Design the part that carries the emergency button of a control console. Operators hit it with the palm, sometimes hard; 40 N is enough to latch it.

Datum: the button's axis, at the front face of the frame's cross rail. The rail covers 80 to 120 mm above the axis and has two M4 rivet nuts 100 mm above it, 22 mm to each side. The console's front sheet has its outer face 40 mm ahead of the rail, with an opening 84 mm across round the button.

The button needs a 22.3 mm hole. Its head stands 43 mm out from the panel it sits on and travels 5 mm. It must stand 7 ± 2 mm out of the front sheet and bottom before the palm reaches that sheet. What shows in the opening is the button's background in the sense of ISO 13850.

A post stands 44.5 mm to the left of the axis, a drive's cradle 52.5 mm to the right. Yearly need: 60.

A flat plate on the rail does the job, and its thickness sets how far the button stands out: 43 + 4 − 40 = 7 mm. After 5 mm of travel the head is still 2 mm proud.

The button hangs 80 mm below the rail's lower edge, so the plate bends there. With 80 × 4 mm of S235, the 40 N push moves it 40 × 80³ / (3 × 210 000 × 427) = 0.08 mm. A blow on the button's middle would have to reach about 235 × 213 / 80 = 630 N to make it yield.

It is laser cut and tumbled, with no bend, then powder coated yellow, the background colour for emergency stops. It reaches 42 mm left of the axis, 38 mm right and 52 mm below, which fills the opening except for a sliver of at most 4 mm at the right. The post stays 2.5 mm clear. Two 4.5 mm holes take the screws, and the corners have a 3 mm radius.

The part in build123d (millimetres):

```python
"""Stop plate. Its origin is on the button's axis at the plate's front face, 4 ahead of the rail's; x points right, y up and z forward, out of the console."""

from typing import NamedTuple
from build123d import *

UP = (0, 0, 1)
RIGHT = (1, 0, 0)
FRONT = (0, -1, 0)
SIDES = (-1, 1)
HANGING = (Align.CENTER, Align.CENTER, Align.MAX)


def facing(way, origin=(0, 0, 0)):
    """A plane that looks along way; on an upright one, y points up."""
    return Plane(origin, x_dir=RIGHT if way[2] else (-way[1], way[0], 0), z_dir=way)


def at(x, y, z, way=UP):
    return Location(facing(way, (x, y, z)))


class Screws(NamedTuple):
    """Like screws, each placed by the face under its head."""
    standard: str
    d: float
    length: float
    places: list


PAN_HEAD = "ISO7045"
TAPPING_D = 2.9
CLEARANCE = {2.5: 2.9, TAPPING_D: 3.4, 3: 3.4, 4: 4.5, 5: 5.5, 6: 6.6, 8: 9, 10: 11, 16: 17.5}
TUBE_W = 25
TUBE_H = 40
SCREEN_RAIL_Z = (1195, 1620)
FRONT_RAIL_FACE = TUBE_H - TUBE_W
STOP_X = -229
STOP_Z = 1095
STOP_HOLE = 22.3
STOP_PLATE_T = 4  # bears a blow of the palm
STOP_AT = at(STOP_X, FRONT_RAIL_FACE - STOP_PLATE_T, STOP_Z, FRONT)
STOP_SCREWS = Screws(PAN_HEAD, 4, 12, [STOP_AT * Pos(s * 22, SCREEN_RAIL_Z[0] - STOP_Z) for s in SIDES])


def block(xs, ys, zs, mode=Mode.ADD):
    with Locations((min(xs), min(ys), min(zs))):
        Box(*(abs(b - a) for a, b in (xs, ys, zs)), align=Align.MIN, mode=mode)


def drill(piece, where, places, d, depth, sink=None):
    """Holes down from those of the product's places that meet the piece, which stands at where; sink is the width of a countersink."""
    room = piece.part.bounding_box()
    near = []
    for place in places:
        own = where.inverse() * place
        ends = own.position, (own * Pos(0, 0, -depth)).position
        if all(min(a, b) < high and max(a, b) > low for a, b, low, high in zip(*ends, room.min, room.max)):
            near.append(own)
    with Locations(*near):
        Cylinder(d / 2, depth, align=HANGING, mode=Mode.SUBTRACT)
        if sink:
            Cone(0, sink / 2, sink / 2, align=HANGING, mode=Mode.SUBTRACT)


def clear(piece, where, *sets):
    for screws in sets:
        drill(piece, where, screws.places, CLEARANCE[screws.d], screws.length)


with BuildPart() as plate:
    block((-42, 38), (-52, SCREEN_RAIL_Z[0] + 16 - STOP_Z), (-STOP_PLATE_T, 0))
    fillet(plate.edges().filter_by(Axis.Z), 3)
    Hole(STOP_HOLE / 2)
    clear(plate, STOP_AT, STOP_SCREWS)

result = plate.part
```
